The transfer axis of a wafer loader needs a beam that holds its rail, belt drive and a docking block in line; 40 a year. With x from the left cabinet wall's inner face, y forward from the rear cover plane and z from the tops of two posts, the posts stand at x = 141.5 (30 wide) and 397 (50 wide), with M5 threads 8 mm forward at x = 133.5, 149.5, 379 and 392. A 12 mm rail, 500 mm long and centred at x = 261.5, has its back 29 mm forward and its centre 40 mm up, with M3 screws every 25 mm. Below it a belt runs 15 mm up on pulleys at x = 24.5 and 504.5, 29 mm forward, 23 mm across their flanges. The belt's idler mounts from below at z = 7.5; the docking block bolts to the right end, at x = 521.5. Carriage and load weigh about 14 N and hang up to 220 mm past the right post. Three cable ways of 11 mm are needed at x = 82.5, 339.5 and 353.5, y = 8.

The beam also needs threads for what it carries. From below, at y = 8: the belt's motor plate, M5 at x = 53.5 and 68.5, and the idler, M4 at x = 482.5 and 501.5. From above: two limit sensors, M3 at x = 4, 23, 461.5 and 480.5, y = 14.5, and a cable chain's shelf, M3 at x = 93.5, 178.5 and 268.5, y = 10. From the rear: the housing, M4 at x = 28.5, 168.5, 308.5 and 448.5, z = 22. In the left end: the cabinet wall, M4 at y = 8, z = 22. In the right end: the dock, M4 at y = 12, z = 12 and at y = 4, z = 20. In front, beyond the rail's ends: two bumpers, M3 at x = 7 and 516, z = 40.

Rail, pulleys and dock only work together if they stay parallel, so I put them all on one piece of 6061. A bolted profile would need shims for the rail.

The section is an upright web, 16 mm thick and 50 mm high, with a 20 mm head that reaches forward over the belt. The pulleys' flanges clear the web by 1.5 mm. The rail's seat is on the head's front face, above a shoulder that stands out 2 mm. Seat and shoulder are milled in one set-up, and the rail is pushed down against the shoulder while its 20 screws are tightened. That makes it straight without a gauge.

The overhanging load gives roughly 3 N m, which in the web is below 1 MPa, so stiffness is ample and the section follows the layout. Four M5 screws go down through the web, their heads sunk 10 mm. At the right end the underside is cut back 7.5 mm to seat the idler, and the end face takes the dock.

The part in FreeCAD (millimetres):

```python
"""Slide beam.

The solid's x = 0 is the left wall's outer face, 1.5 left of its inner face; y = 0 is the rear cover plane, and forward is negative; z = 0 is the posts' tops.
The constants count y and z from elsewhere in the machine: there the rear cover plane is y = 218 and the posts' tops are z = 178.
"""

import math
import FreeCAD as App
import Part
from FreeCAD import Vector

RIGHT, LEFT, BACK = Vector(1, 0, 0), Vector(-1, 0, 0), Vector(0, 1, 0)
FRONT, UP, DOWN = Vector(0, -1, 0), Vector(0, 0, 1), Vector(0, 0, -1)
BOTH = (-1, 1)
SKIN = 1.5
WIDTH = 425
SKIRT = 14.5
INSIDE = WIDTH - SKIN  # inner face of the right wall
SEAM, REAR = -138, 218  # the console's rear face, the frame's rear face
BASE_Z = SKIRT + SKIN
BASE_T = 10
FLOOR = BASE_Z + BASE_T
POST_T = 20
REAR_POST_W = 50
NARROW_POST_X = 143
REAR_POSTS = [(x, REAR - POST_T / 2, FLOOR) for x in (NARROW_POST_X, INSIDE - REAR_POST_W / 2)]
BEAM_HOLES = [(-8, 8), (-18, -5)]
CASSETTE_X = 267
MOTOR_PLATE_T = 6
SENSOR_HOLES, SENSOR_EAR, SENSOR_BACK = 9.5, 3, 6.5
BEAM_END, BEAM_Z, BEAM_TOP, WEB_Y, HEAD_UNDER = 523, 178, 228, 202, 208
BEAM_Y = (WEB_Y + REAR) / 2
RAIL_X, RAIL_L, RAIL_Y, RAIL_Z = 263, 500, 189, 218
RAIL_W = 12
RAIL_PITCH = 25
RAIL_FLOOR = 3.5
CARRIAGE_X = 328
BUMPER_D = 9
HTD3_PITCH = 3
DRIVE_PULLEY_TEETH = 20
DRIVE_X = 26
BELT_TEETH = 340
IDLER_X = DRIVE_X + (BELT_TEETH - DRIVE_PULLEY_TEETH) * HTD3_PITCH / 2
IDLER_SEAT = 185.5
IDLER_PLATE_T = 5
IDLER_RECESS_X = 468
SLIDE_MOTOR_Z = BEAM_Z - MOTOR_PLATE_T
AT_CASSETTE, AT_CHUCK, SLIDE_MARGIN = -274, 144, 1.5  # the slide at both ends of its work; a limit sensor trips this far beyond them
FLAG_X = (-37.5, -1)
SLIDE_SENSOR_Y = 197
SLIDE_SENSORS = [(CARRIAGE_X + x, SLIDE_SENSOR_Y, BEAM_TOP) for x in (AT_CASSETTE + FLAG_X[0] - SLIDE_MARGIN, AT_CHUCK + FLAG_X[1] + SLIDE_MARGIN)]
CABLE_HOLES, CABLE_HOLE_D = (84, 341, 355), 11
SHELF_W = 20
SHELF_T = 8
HOOK_X = CASSETTE_X - AT_CASSETTE
SCOPE_X = 723
STAGE_LEVELS = (143, 151, 171, 181, 192)
TABLE_LEFT = -171
CHUCK_X = 705
CHUCK_Y = -120
LOAD_POSITION = {"stage x": HOOK_X + AT_CHUCK - CHUCK_X, "stage y": -CHUCK_Y}  # the microscope stage's travel to the dock
DOCK_Y = 176
DOCK_Z = sum(STAGE_LEVELS[3:]) / 2
STRIKER = (21, 10, 1)
DOCK_AT = (SCOPE_X + TABLE_LEFT + LOAD_POSITION["stage x"] - STRIKER[2], DOCK_Y, DOCK_Z)
DOCK_T = DOCK_AT[0] - BEAM_END
OUTSIDE = REAR + SKIN
PITCH = {3: 0.5, 4: 0.7, 5: 0.8, 8: 1.25}
TAP_DRILL = {3: 2.5, 4: 3.3, 5: 4.2, 8: 6.8}
CLEARANCE = {3: 3.4, 4: 4.5, 5: 5.5, 8: 9}
COUNTERBORE = {3: 6.5, 4: 8, 5: 10, 8: 15}


def facing(at, way):
    """A place whose z axis points the given way."""
    return App.Placement(Vector(at), App.Rotation(Vector(0, 0, 1), way))


def screws(m, length, grip, out, heads, sink=0):
    """Screws that enter a face at `heads`, sit `sink` below it, and pass `grip` before their thread takes."""
    return m, length, grip, sink, [facing(Vector(at) - out * sink, out) for at in heads]


BULKHEAD_NUTS = [(SEAM + 14, z) for z in (110, 280)]
LEFT_PANEL_SCREWS = screws(4, 8, SKIN, LEFT, [(0, y, z) for y, z in (*BULKHEAD_NUTS, (-60, FLOOR - 5), (110, FLOOR - 5), (BEAM_Y, 200))])
HOUSING_SCREWS = screws(4, 8, SKIN, BACK, [(x, OUTSIDE, 200) for x in (30, 170, 310, 450)])
BEAM_SCREWS = screws(5, 50, 40, UP, [(x + k, BEAM_Y, BEAM_TOP) for (x, _, _), holes in zip(REAR_POSTS, BEAM_HOLES) for k in holes], 10)
RAIL_HOLES = RAIL_L // RAIL_PITCH
RAIL_SCREWS = screws(3, 8, RAIL_FLOOR, FRONT,
                     [(RAIL_X + (k + 0.5 - RAIL_HOLES / 2) * RAIL_PITCH, RAIL_Y - RAIL_FLOOR, RAIL_Z) for k in range(RAIL_HOLES)])
BUMPERS = [facing((RAIL_X + s * (RAIL_L + BUMPER_D) / 2, RAIL_Y, RAIL_Z), FRONT) for s in BOTH]
MOTOR_PLATE_SCREWS = screws(5, 16, MOTOR_PLATE_T, DOWN, [(DRIVE_X + x, BEAM_Y, SLIDE_MOTOR_Z) for x in (29, 44)])
IDLER_SCREWS = screws(4, 12, IDLER_PLATE_T, DOWN, [(IDLER_X + x, BEAM_Y, IDLER_SEAT - IDLER_PLATE_T) for x in (-22, -3)])
SLIDE_SENSOR_SCREWS = screws(3, 8, SENSOR_EAR, UP,
                             [(x + s * SENSOR_HOLES, y + SENSOR_BACK, z + SENSOR_EAR) for x, y, z in SLIDE_SENSORS for s in BOTH])
SHELF_Y = REAR - SHELF_W / 2
SHELF_SCREWS = screws(3, 10, SHELF_T - 4, UP, [(x, SHELF_Y, BEAM_TOP + SHELF_T) for x in (95, 180, 270)], 4)
DOCK_SCREWS = screws(4, 16, DOCK_T, RIGHT, [(DOCK_AT[0], BEAM_Y + s * 4, 194 + s * 4) for s in BOTH])
POINT = math.tan(math.radians(20))  # cone of a 140 degree drill


def prism(points, direction):
    """The polygon through the points, extruded."""
    return Part.Face(Part.makePolygon(points + points[:1])).extrude(direction)


def placed(tool, origin, places):
    """The tool at each place; origin is where the piece stands in the product."""
    return [tool.transformed(App.Placement(at.Base - origin, at.Rotation).toMatrix()) for at in places]


def clearance_holes(origin, *groups):
    tools = []
    for m, length, grip, sink, places in groups:
        shank = Part.makeCylinder(CLEARANCE[m] / 2, grip, Vector(0, 0, -grip))
        head = Part.makeCylinder(COUNTERBORE[m] / 2, sink)
        tools += placed(shank.fuse(head), origin, places)
    return tools


def blind_thread(m, top, engaged):
    """A tapped hole: the thread runs 1.5 pitches past the screw, the drill three more."""
    end = top - math.ceil(engaged + 1.5 * PITCH[m])
    core, floor = TAP_DRILL[m] / 2, end - math.ceil(6 * PITCH[m]) / 2
    thread = Part.makeCylinder(m / 2, top - end, Vector(0, 0, end))
    drill = Part.makeCylinder(core, end - floor, Vector(0, 0, floor))
    tip = Part.makeCone(0, core, core * POINT, Vector(0, 0, floor - core * POINT))
    return thread.multiFuse([drill, tip])


def tapped_holes(origin, *groups):
    tools = []
    for m, length, grip, sink, places in groups:
        tools += placed(blind_thread(m, -grip, length - grip), origin, places)
    return tools


BEAM_AT = Vector(0, REAR, BEAM_Z)

shoulder = RAIL_Z - RAIL_W / 2  # the rail lies against it
section = [(REAR, BEAM_Z), (REAR, BEAM_TOP), (RAIL_Y, BEAM_TOP), (RAIL_Y, shoulder), (RAIL_Y - 2, shoulder), (RAIL_Y - 2, HEAD_UNDER), (WEB_Y, HEAD_UNDER),
           (WEB_Y, BEAM_Z)]
beam = prism([Vector(SKIN, y - REAR, z - BEAM_Z) for y, z in section], Vector(BEAM_END - SKIN, 0, 0))

recess = IDLER_SEAT - BEAM_Z
idler_recess = prism([Vector(IDLER_RECESS_X - recess, 0, 0), Vector(BEAM_END, 0, 0), Vector(BEAM_END, 0, recess), Vector(IDLER_RECESS_X, 0, recess)],
                     Vector(0, WEB_Y - REAR, 0))
corner = Vector(IDLER_RECESS_X, (WEB_Y - REAR) / 2, recess)
idler_recess = idler_recess.makeFillet(9, [e for e in idler_recess.Edges if e.CenterOfMass.distanceToPoint(corner) < 0.01])
beam = beam.cut(idler_recess)

holes = [Part.makeCylinder(CABLE_HOLE_D / 2, BEAM_TOP - BEAM_Z, Vector(x, BEAM_Y - REAR, 0)) for x in CABLE_HOLES]
holes += clearance_holes(BEAM_AT, BEAM_SCREWS)
holes += tapped_holes(BEAM_AT, RAIL_SCREWS, MOTOR_PLATE_SCREWS, IDLER_SCREWS, SLIDE_SENSOR_SCREWS, SHELF_SCREWS, HOUSING_SCREWS, LEFT_PANEL_SCREWS, DOCK_SCREWS)
holes += placed(blind_thread(3, 0, 6), BEAM_AT, BUMPERS)

result = beam.cut(holes)
Part.show(result)
```
